A small water tank on a window robot feeds an ultrasonic mesh disc in its side wall. The robot hangs on upright glass and turns to any heading, so the water may collect in any corner. Your part must keep the disc wet down to the last of the water.

Measure from the middle of the disc's back, with x running into the tank and y across it. The way in is a bore 9.6 mm across. The three far corners of the tank lie at about (7, 23), (60, −29) and (35, −54) mm, each rounded. From the way in toward the corner at (35, −54) the wall curves at a radius of 48 mm about (49, 0), and from (15, −34) on it runs straight.

Two pegs, 3.2 mm across, reach down from the tank's lid at (18, −14) and (29, −40). Under each is a tube rim to rest on. The rims lie about 2 mm below the plane of x and y.

Clean water only. 100,000 a year.

Water has to climb from whichever corner is lowest, so I give the wick an arm toward each of the three corners and a nose that touches the disc. Capillary felt does this without moving parts.

The whole piece lies in one plane, so it can be cut flat from 3 mm felt with a steel-rule die. That is cheap at this volume and leaves no joint between arms for the water to cross.

Arms and nose are 5 mm wide. The nose, 5 × 3 mm, passes the 9.6 mm bore with room round it. The middles of the three arms' round ends lie at (8, 18), (55.5, −29) and (35, −49.5), which brings the felt to within a millimetre of the walls at the corners. Arms that ended 4.5 to 5.5 mm short of the corner points would miss the last of the water, as the rounding of the corners accounts for less than 2 mm of that: with the tank's long straight wall lowest, a layer about 2.6 mm deep, some 4 ml of the tank's 50, would lie out of their reach.

Longer arms don't help where the wall curves, between the way in and the corner at (35, −54). With that curve lowest, a pool about 6 mm deep, again some 4 ml, would stay out of reach of all three. So a fourth arm, 5 mm wide, runs from the hole at (18, −14) to a round end with its middle at (9, −21). That is 45.2 mm from the curve's centre, so with its radius of 2.5 mm the end stops 0.3 mm short of the wall. Up to about 1 ml can still stay behind, at headings between two arms.

The nose slides into its bore from inside the tank, and arms this long leave no room to do that with the felt lying flat. So the wick goes in nose first with its arms bent up, and they are then pressed down until it rests on the tube rims.

Two 3 mm holes grip the 3.2 mm pegs. Round each hole the felt widens to 10 mm, which leaves 3.5 mm of material so that the peg does not tear out.

CAD program (CadQuery, mm):

```python
"""Wick. Its nose lies against the disc, and an arm reaches toward each far corner of the tank and one toward its curved wall, to wet the disc whichever way the robot hangs.

Its underside is drawn at z = 0, so the brief's plane of x and y lies at z = 1.5, in the middle of the felt.
"""

import math

import cadquery as cq

WICK_T = 3.0
WICK_W = 5.0
WICK_PEG_D = 3.0
WICK_FORK, WICK_PEGS, WICK_TIPS = (10, 0), [(18, -14), (29, -40)], [(8, 18), (55.5, -29), (35, -49.5)]  # from the disc into the tank, and across; a tip is the middle of an arm's round end
WICK_SIDE_TIP = (9, -21)  # of the fourth arm, at the curved wall between the way in and the last corner


def arm(start, end):
    dx, dy = end[0] - start[0], end[1] - start[1]
    return (
        cq.Workplane("XY")
        .center((start[0] + end[0]) / 2, (start[1] + end[1]) / 2)
        .slot2D(math.hypot(dx, dy) + WICK_W, WICK_W, math.degrees(math.atan2(dy, dx)))
        .extrude(WICK_T)
    )


(hub, peg), (near, *far) = WICK_PEGS, WICK_TIPS
wick = cq.Workplane("XY").box(WICK_FORK[0], WICK_W, WICK_T, centered=(False, True, False))
for start, end in ((WICK_FORK, near), (WICK_FORK, hub), (hub, far[0]), (hub, peg), (peg, far[1]), (hub, WICK_SIDE_TIP)):
    wick = wick.union(arm(start, end))

pegs = cq.Workplane("XY").pushPoints(WICK_PEGS)
wick = wick.union(pegs.circle(WICK_PEG_D / 2 + 3.5).extrude(WICK_T))
wick = wick.cut(cq.Workplane("XY").pushPoints(WICK_PEGS).circle(WICK_PEG_D / 2).extrude(WICK_T))

result = wick
```
